- Front bearing for the rotor of a hand-turned air capacitor; slow half turns, a few newtons of side load.
- Datum: rear face of a glass-epoxy frame 5 mm thick, with a reamed 9.00 mm hole.
- Shaft: brass, 5.95 mm in diameter.
- A flat spring with an 8 mm hole surrounds the shaft. Its front face stands 2.0 mm behind the datum, and a shaft collar bears on its rear.
- The spring must stay free in normal use.
- If the knob is pulled, the rotor must stop before it has moved 0.455 mm forward, where its plates would touch.
- Nothing may project from the frame's front face.
- Two per product, 600 a year, in dry room air.

Phosphor bronze runs dry against a brass shaft at hand speed, and a plain flanged bush is one turning job.

The body is 9.04 mm in diameter for a press fit in the 9.00 mm hole. It is 4.8 mm long, so it ends inside the 5 mm frame, and a 0.4 mm chamfer starts it. The bore is turned to 6.03 mm. Pressing closes it by about 0.01 mm, which leaves 0.07 mm of running play.

The flange is also the end stop. At 1.7 mm thick it lies 0.3 mm from the spring, so a pulled rotor pushes the spring onto it with 0.155 mm still left between the plates. Its 11.1 mm diameter overlaps the spring's 8 mm hole by about 1.5 mm all round.

The part in CadQuery (millimetres):

```python
"""Rotor bush."""

import cadquery as cq

BEARING_D, BEARING_L, BEARING_FLANGE = 9, 4.8, (11.112, 1.7)  # the flange stops the rotor short of the stator
BEARING_FIT, BEARING_BORE = 0.04, 6.03  # pressing closes the bore by 0.01

r, bore, rim, top = (BEARING_D + BEARING_FIT) / 2, BEARING_BORE / 2, BEARING_FLANGE[0] / 2, BEARING_L

result = (
    cq.Workplane("XZ")
    .polyline([
        (bore, top),
        (r - 0.4, top),
        (r, top - 0.4),
        (r, 0),
        (rim, 0),
        (rim, -BEARING_FLANGE[1]),
        (bore, -BEARING_FLANGE[1]),
    ])
    .close()
    .revolve(360, (0, 0, 0), (0, 1, 0))
)
```
